A robot's tool head tilts between two cheeks. One side is driven; this part is the free pivot on the other, and cables pass through it.

Datum: the floor of the seat in the head's side, z outward.

- Head: a seat 124 mm in diameter and 3 mm deep, with a 70 mm cable passage and ten M10 threads on a 102 circle.
- Cheek: a lip seal for a 130 mm shaft from z = 8.5 to 20.5, and a ball bearing 130 x 180 x 24 from 21 to 45. The bearing's inner ring needs a stop on its outer side.
- Load: about 3 kN across and 2.4 kN along the axis at rest, twice that when the arm accelerates.
- The seal slides over the pivot from its inner end.
- 1,000 a year.

Everything is round about one axis, so it is turned, from C45 tube because the middle stays open.

The inner end is a 123.97 mm pilot for the head's seat. From it a cone of about 25 degrees rises to the 130.03 mm journal and opens the seal's lip without cutting it. The journal is 0.03 mm oversize, for a press fit in the bearing. At z = 45 a 140 mm collar stops the inner ring.

The 70 mm bore matches the cable passage and has a 5 mm radius at its outer mouth, where cables bend. Round it a recess 121 mm wide goes down to z = 22, so that ten M10 x 40 screws are long enough and their heads lie out of the cables' way. It leaves 4.5 mm of wall under the bearing, which suits a load of about 6 kN spread by a full ring.

CAD program (CadQuery, mm):

```python
"""Trunnion."""

import cadquery as cq

PLAY = 0.06
TIGHT = 0.03
CLEARANCE = {3: 3.4, 4: 4.5, 5: 5.5, 6: 6.6, 8: 9, 10: 11, 12: 13.5, 16: 17.5, 24: 26}
TILT_BEARING = (130, 180, 24)
HUB_LONG = 45
WHEEL_BORE = 70
HUB_NOSE = 124  # a pilot, and from it a cone of 25 degrees that opens the seal's lip
GRIP = 22

HUB_D = TILT_BEARING[0] + TIGHT
bore_r = WHEEL_BORE / 2
nose_r = (HUB_NOSE - PLAY / 2) / 2

result = (
    cq.Workplane("XZ")
    .moveTo(bore_r + 1, 0)
    .lineTo(nose_r - 0.5, 0)
    .lineTo(nose_r, 0.5)
    .lineTo(nose_r, 3.5)
    .lineTo(HUB_D / 2, 10)
    .lineTo(HUB_D / 2, HUB_LONG)
    .lineTo(70, HUB_LONG)
    .lineTo(70, HUB_LONG + 3)
    .lineTo(69, HUB_LONG + 4)
    .lineTo(61.5, HUB_LONG + 4)
    .lineTo(60.5, HUB_LONG + 3)
    .lineTo(60.5, GRIP)
    .lineTo(bore_r + 5, GRIP)
    .tangentArcPoint((bore_r, GRIP - 5), relative=False)
    .lineTo(bore_r, 1)
    .close()
    .revolve(360, (0, 0, 0), (0, 1, 0))
    .copyWorkplane(cq.Workplane("XY", origin=(0, 0, GRIP)))
    .polarArray(51, 18, 360, 10)
    .hole(CLEARANCE[10])
)
```
